- Ties the end of a cable drag chain to a sheet-steel cover on a laser cutter. One design serves four chains, 64 or 90 mm wide.
- Datum: the cover's face. The chain's end stands 15 mm off it.
- The chain is 45 mm high, and its pull runs at half that height. Its end bar, on the chain's outer side, is 1.5 mm thick and has two holes 36 mm apart, 20 mm from the chain's end. Its 4.2 mm tapping screws go in from inside the chain.
- Worst load: 110 N along the chain as the gantry accelerates at 1 g, and 60 N of hanging weight.
- The part must not stick out beside the narrowest chain.
- 240 a year.

An angle is enough: one leg for the cover, one for the chain. It is laser-cut and bent from 1.9 mm DC01 and welded on by its 22 mm leg, so nothing can shake loose there.

The other leg is 50 mm long. The chain's holes fall 15 + 20 = 35 mm from the cover, which leaves 15 mm of metal beyond them. Two 3.3 mm pilot holes let the screws cut their own thread, because a nut would be awkward to hold behind the leg. A width of 60 mm stays within the 64 mm chain.

The hanging weight bends the leg: 60 N x 35 mm / (60 x 1.9² / 6) = 58 MPa. The pull along the chain runs 22.5 + 0.95 = 23.45 mm from the middle of the sheet and bends the leg too: 110 N x 23.45 mm / (60 x 1.9² / 6) = 71 MPa. When the gantry pushes the chain, the two add up to 130 MPa. DC01 may yield at 140 MPa, and this load reverses with every move, so the leg as drawn is too thin and may crack at the bend. Before it is made, the sheet must go up to 3.04 mm, with 3.5 mm pilot holes; the same sum then gives 51 MPa.

The model, in CadQuery:

```python
"""Chain bracket."""

import cadquery as cq

TAPPING_PILOT = 3.3
SHEET = 1.9  # 14 gauge
BEND = 2.5  # inside radius
CHAIN_END, CHAIN_LEAD = 20, 15
HOLES = 18

bracket = (
    cq.Workplane("YZ")
    .polyline([(0, 22), (0, 0), (50, 0), (50, SHEET), (SHEET, SHEET), (SHEET, 22)])
    .close()
    .extrude(30, both=True)
)
bracket = bracket.edges(cq.selectors.NearestToPointSelector((0, SHEET, SHEET))).fillet(BEND)
bracket = bracket.edges(cq.selectors.NearestToPointSelector((0, 0, 0))).fillet(BEND + SHEET)

bracket = (
    bracket.copyWorkplane(cq.Workplane("XY", origin=(0, CHAIN_END + CHAIN_LEAD, SHEET)))
    .pushPoints([(-HOLES, 0), (HOLES, 0)])
    .hole(TAPPING_PILOT)
)

result = bracket
```
